Floor plate of a 52 kg indoor cleaning robot; 200 a year. Datum: axle centre, x right as seen from the front, y aft; plate top 174 mm above floor.

- M5 at x; y: tray ±163; −228, −112. Uprights ±149; −231, −175. Mast clamp ±10; −295. Strap 0; −257, −83. Dust box −60, 70; −26, 34. Fan −190; −44, 52. Tail legs −54, 50; 140, 176. Rear panel −118, 25, 118; 192. Drives ±112, ±126; ±73. Shell (±122, −260), (±215, −81), (±194, 138).
- 5 mm dowels: (119, −52), (119, 56), and both turned 180°.
- M4: (0, −306), (±134.5, 114).
- Floor sensors: (±192, −128), (±88, 160).
- Passing through: batteries 250 × 140 at y −170; 44 mm hose at y 150; leads and the brakes' cable, in grommets for 20 mm holes at (−30, −82), (32, −82), (70, −82), (±165, −84), (−80, 92).
- Wheels: 160 mm, outer faces ±212.5, drawn off 24.5 outward.
- Bumper wings press inward, 300 N, 100 above floor; their 3 mm rib slides to y 19 and reaches in to x ±228.
- Wall roller spindle: (255, 72), seat 52 above floor; roller 40 mm.

Nearly everything bolts to this plate, so thread depth sets its thickness: 5 mm of S235 gives an M5 screw six turns without nuts. It is laser-cut, bent, tapped, reamed for the dowels and powder coated with the threads and dowel holes plugged.

The battery opening is 256 × 146 mm, 3 mm clear all round. A 42 mm wide tongue runs forward to the mast clamp.

Each side folds down into a skirt that guards the wheel and stops the bumper's wing. The wing splays outward, so it bears on the skirt's front edge, and only some 64 mm of the skirt's length takes the load. At 300 N that bends at 300 × 64 / 267 = 72 MPa, under a third of S235's yield. Its inner face is 25.5 mm from the wheel, just enough to draw the wheel off its axle once the bumper is off: its rib stands 10 mm inside the skirt and leaves only 15.5. On the right the wall roller, which leaves 22.5, must come off first too. A 14 mm hole lets a key reach the wheel's screw. A 4.5 mm slot, open at the front, guides the bumper's rib with 0.75 mm above and below. The right skirt ends in a small ledge for the wall roller.

CAD program (build123d, mm):

```python
"""Base pan. The origin is on the floor, 80 below the axle's centre."""

from math import asin, cos, radians, sin
from build123d import *

SIDES = (1, -1)  # right (+x), left
RIGHT = (1, 0, 0)
UP = (0, 0, 1)
DOWN = (0, 0, -1)
CLEAR = {3: 3.4, 4: 4.5, 5: 5.5, 6: 6.6}
WALL = 3  # vacuum-formed ABS, as drawn down
NOSE_Y, TAIL_Y = -344, 208
NOSE_R, SIDE_R, HIP_R = 220, 530, 220  # three tangent arcs make the plan
NOSE_A, HIP_A, TAIL_A = 60, 90, 156  # headings at which they end, from straight ahead
WAIST_Z = 230
TUMBLE_R = 2000
RECESS_DEEP = 3.5
MAST_Y = -330
PAN_T = 5
SHEET = 3
PAN_Z, PAN_INSET, PAN_FRONT = 169, 8, -284
PAN_TOP = PAN_Z + PAN_T
SKIRT_X, SKIRT_Y, SKIRT_Z = 243, (-50, 92), 62  # the skirts stop the bumper's wings, guard the wheels and leave room to draw one
SKIRT_SLOT, RIB_PLAY = 24, 0.75  # the end of the slot that the bumper's rib runs in, and its play over and under the rib
FENDER_AT = (255, 72)
FENDER_Z = SKIRT_Z - 2 * PAN_T
TONGUE_X = 21  # half width of what reaches forward to the mast
BLOCK_HOLE = 31
BATTERY, BATTERY_Y, BATTERY_ROOM = (250, 140, 108), -170, 3
TRAY_Z = 68
TRAY_BOLT_X = 163
TRAY_TOP = TRAY_Z + PAN_T
TRAY_BOLTS = [(s * TRAY_BOLT_X, BATTERY_Y + y) for s in SIDES for y in (-58, 58)]
UPRIGHT_Y = -203
UPRIGHT_HOLE = 28
UPRIGHT_BOLT_X = 149
UPRIGHT_BOLTS = [(s * UPRIGHT_BOLT_X, UPRIGHT_Y + t * UPRIGHT_HOLE) for s in SIDES for t in SIDES]
STRAP_BOLTS = [(0, BATTERY_Y + s * 87) for s in SIDES]
BRIDGE_Z = 300
BRIDGE_TOP = BRIDGE_Z + SHEET
BLOCKS = [(42, PAN_TOP, WALL + RECESS_DEEP), (77, PAN_TOP, WALL), (125, PAN_TOP, WALL), (72.5, BRIDGE_TOP, WALL + 1.9)]  # heading, height and inset of the blocks bonded into a flank
CLAMP_HOLES = [(10, 35), (-10, 35)]
CLAMP_BOLTS = [(x, MAST_Y + y) for x, y in CLAMP_HOLES]
RIDGE_SCREW = (0, MAST_Y + 24)
REAR_BOLTS = [(x, TAIL_Y - 16) for x in (-118, 25, 118)]
TAIL_LEG_X = (66, -38)
TAIL_HOLES = [(-16, 140), (-16, 176)]
TAIL_BOLTS = [(leg + x, y) for leg in TAIL_LEG_X for x, y in TAIL_HOLES]
CLIFF_EAR = 18.5
CLIFF_Z = 16
CLIFF_SIDE = (192, -128)
HOLDER_HOLES = [(8, 18), (-8, 18)]
CLIFF_HOLDERS = [Pos(s * x, y, z) * Rot(0, 0, s * turn) for x, y, z, turn in ((42, -308, TRAY_TOP, 20), (88, 160, PAN_TOP, 170)) for s in SIDES]
GROMMET_D, GROMMETS = 20, {"left wheel": (70, -82), "right wheel": (-30, -82), "right side": (165, -84), "left side": (-165, -84), "head": (-80, 92), "release": (32, -82)}
EDGE_TIES = [(170, -196), (170, -134), (208, -30), (208, 50), (158, 118)]  # along either flank
PAN_TIES = {"right wheel": (-68, -70), **{f"{side} {k}": (s * x, y) for s, side in zip(SIDES, ("right", "left")) for k, (x, y) in enumerate(EDGE_TIES, 1)}}
CROSS_TIES = {"cross 1": (140, 98), "cross 2": (40, 100), "cross 3": (-30, 100)}  # behind the dust box
WHEEL_D = 160
AXLE_Z = WHEEL_D / 2
DRIVE_BOLTS, DRIVE_DOWELS = [(x, s * 73) for x in (112, 126) for s in SIDES], [(119, -52), (119, 56)]
ARM_X = 134.5
SPRING_EYE = (114, 11)
HOSE_D = 38
RISER_Y = 150
BOX_X = (-98, 188)
BOX_Y = (-66, 74)
BOX_MID = (sum(BOX_X) / 2, sum(BOX_Y) / 2)
BOX_BOLTS = [(BOX_MID[0] + x, BOX_MID[1] + s * 30) for x in (-105, 25) for s in SIDES]
FAN_GAP = 7
FAN_W = 45
BOBBIN = 12
FAN_PLATE_X = BOX_X[0] - FAN_GAP - FAN_W - BOBBIN
FAN_BOLTS = [(FAN_PLATE_X - 28, BOX_MID[1] + s * 48) for s in SIDES]
BAND_Z = (84, 116)
BUMPER_Z = sum(BAND_Z) / 2
FINGER_TOP = BUMPER_Z - SHEET / 2 - RIB_PLAY


def span(x0, x1, y0, y1, radius=0, mode=Mode.ADD):
    """A rectangle by its limits."""
    with Locations(((x0 + x1) / 2, (y0 + y1) / 2)):
        if radius:
            RectangleRounded(abs(x1 - x0), abs(y1 - y0), radius, mode=mode)
        else:
            Rectangle(abs(x1 - x0), abs(y1 - y0), mode=mode)


def block(x0, x1, y0, y1, z0, z1, mode=Mode.ADD):
    """A box by its limits."""
    with Locations(((x0 + x1) / 2, (y0 + y1) / 2, (z0 + z1) / 2)):
        Box(abs(x1 - x0), abs(y1 - y0), abs(z1 - z0), mode=mode)


def rod(d, z0, z1, at=((0, 0),), mode=Mode.ADD):
    """A cylinder along the z of each place."""
    with Locations(*at), Locations((0, 0, (z0 + z1) / 2)):
        Cylinder(d / 2, abs(z1 - z0), mode=mode)


def bore(d, z0, z1, at=((0, 0),)):
    rod(d, z0, z1, at, Mode.SUBTRACT)


def pierce(plane, holes, reach):
    """Holes {diameter: places} that reach so far to both sides of a plane."""
    for d, spots in holes.items():
        with Locations(plane):
            bore(d, -reach, reach, spots)


def bend(start, end, one, other, t):
    """A square bend, radius t inside, along the outside corner start to end; the legs leave it toward one and other, 2 t on."""
    one, other, run = Vector(one), Vector(other), Vector(end) - Vector(start)
    with BuildSketch(Plane(Vector(start) + (one + other) * 2 * t, x_dir=-one, z_dir=one.cross(other))) as quarter:
        Circle(2 * t)
        Circle(t, mode=Mode.SUBTRACT)
        span(0, 3 * t, 0, 3 * t, mode=Mode.INTERSECT)
    extrude(quarter.sketch, run.length, dir=run.normalized())


def tie_slots(spots, turn=0):
    """Two slots beside each place, for a cable tie."""
    with Locations(*(Pos(*p) * Rot(0, 0, turn) for p in spots)), GridLocations(10, 0, 2, 1):
        SlotOverall(8, 4, rotation=90, mode=Mode.SUBTRACT)


def both_drives(spots):
    return [(s * x, s * y) for s in SIDES for x, y in spots]


def heading(angle):
    return Vector(sin(radians(angle)), -cos(radians(angle)), 0)


def plan_arcs():
    """Centre, radius, first and last heading of each arc of the right flank."""
    nose = Vector(0, NOSE_Y + NOSE_R, 0)
    side = nose - heading(NOSE_A) * (SIDE_R - NOSE_R)
    hip = side + heading(HIP_A) * (SIDE_R - HIP_R)
    return [(nose, NOSE_R, 0, NOSE_A), (side, SIDE_R, NOSE_A, HIP_A), (hip, HIP_R, HIP_A, TAIL_A)]


def on_flank(angle, z=0, inset=0):
    """The plane that touches the right flank at a heading and height, z outward."""
    centre, radius = next((c, r) for c, r, _, last in plan_arcs() if angle <= last)
    lean = asin(max(z - WAIST_Z, 0) / TUMBLE_R)
    out = heading(angle) * cos(lean) + Vector(0, 0, sin(lean))
    point = centre + heading(angle) * (radius - TUMBLE_R * (1 - cos(lean))) + Vector(0, 0, z)
    return Plane(point - out * inset, x_dir=heading(angle + 90), z_dir=out)


def plan_point(angle, inset=0, z=0):
    return tuple(on_flank(angle, z, inset).origin)[:2]


def plan_outline(point):
    """The whole plan through point(heading), closed behind the hips."""
    with BuildSketch() as plan:
        with BuildLine():
            for _, _, first, last in plan_arcs():
                ThreePointArc(point(first), point((first + last) / 2), point(last))
            Polyline(point(TAIL_A), (0, point(TAIL_A)[1]), point(0))
        make_face()
        mirror(about=Plane.YZ)
    return plan.sketch


def block_screws(height):
    return [(s * x, y) for s in SIDES for x, y in (plan_point(a, inset + BLOCK_HOLE) for a, z, inset in BLOCKS if z == height)]


def side_cliffs():
    x, y = CLIFF_SIDE
    return [Pos(s * x, y, PAN_Z - 2) * Rot(0, 0, s * 90) for s in SIDES]


def holder_windows(places):
    """Each cliff holder's threads, and the window for its slanting beam."""
    with Locations(*places):
        block(-14, 14, -CLIFF_Z - PAN_T - 8, 8 - CLIFF_Z, -PAN_T, 0, Mode.SUBTRACT)
        bore(3, -PAN_T, 0, HOLDER_HOLES)


flat = SKIRT_X - 2 * PAN_T
with BuildPart() as pan:
    with BuildSketch(Plane.XY.offset(PAN_Z)):
        add(plan_outline(lambda angle: plan_point(angle, PAN_INSET)))
        span(-flat, flat, PAN_FRONT, TAIL_Y - 6, mode=Mode.INTERSECT)
        span(-TONGUE_X, TONGUE_X, NOSE_Y + PAN_INSET, PAN_FRONT + 10, 4)
        with Locations((0, BATTERY_Y)):
            RectangleRounded(BATTERY[0] + 2 * BATTERY_ROOM, BATTERY[1] + 2 * BATTERY_ROOM, 4, mode=Mode.SUBTRACT)
        with Locations((0, RISER_Y)):
            Circle(HOSE_D / 2 + 11, mode=Mode.SUBTRACT)
        tie_slots(PAN_TIES.values())
        tie_slots(CROSS_TIES.values(), 90)
    extrude(amount=PAN_T)
    for s in SIDES:
        bend((s * SKIRT_X, SKIRT_Y[0], PAN_TOP), (s * SKIRT_X, SKIRT_Y[1], PAN_TOP), (-s, 0, 0), DOWN, PAN_T)
        with BuildSketch(Plane.YZ.offset(s * SKIRT_X)) as skirt:
            span(*SKIRT_Y, SKIRT_Z, PAN_TOP - 2 * PAN_T)
            fillet(skirt.vertices().group_by(Axis.Y)[0].filter_by(lambda v: v.X < 0 or s < 0), 12)
            span(SKIRT_Y[0], SKIRT_SLOT, FINGER_TOP, 2 * BUMPER_Z - FINGER_TOP, mode=Mode.SUBTRACT)
            with Locations((0, AXLE_Z)):
                Circle(7, mode=Mode.SUBTRACT)  # a key reaches the wheel's screw
        extrude(amount=-s * PAN_T)
    (x, y), inner = FENDER_AT, SKIRT_X - PAN_T
    bend((inner, 2 * y - SKIRT_Y[1], FENDER_Z), (inner, SKIRT_Y[1], FENDER_Z), RIGHT, UP, PAN_T)
    with BuildSketch(Plane.XY.offset(FENDER_Z)) as ledge:
        span(inner + 2 * PAN_T, x + 12, 2 * y - SKIRT_Y[1], SKIRT_Y[1])
        fillet(ledge.vertices().group_by(Axis.X)[-1], 12)
    extrude(amount=PAN_T)
    bore(CLEAR[6], FENDER_Z, FENDER_Z + PAN_T, [FENDER_AT])
    pierce(Plane.XY.offset(PAN_TOP), {
        GROMMET_D: list(GROMMETS.values()),
        5: TRAY_BOLTS + UPRIGHT_BOLTS + CLAMP_BOLTS + STRAP_BOLTS + REAR_BOLTS + BOX_BOLTS + FAN_BOLTS + TAIL_BOLTS + block_screws(PAN_TOP) + both_drives(DRIVE_BOLTS + DRIVE_DOWELS),
        4: [RIDGE_SCREW] + [(s * ARM_X, SPRING_EYE[0]) for s in SIDES]}, PAN_T)
    holder_windows(CLIFF_HOLDERS[2:])
    with Locations(*side_cliffs()):
        block(-14.7, 14.7, -7, 7, 0, 2 * PAN_T, Mode.SUBTRACT)
        bore(3, 0, 2 * PAN_T, [(s * CLIFF_EAR, 0) for s in SIDES])

result = pan.part
```
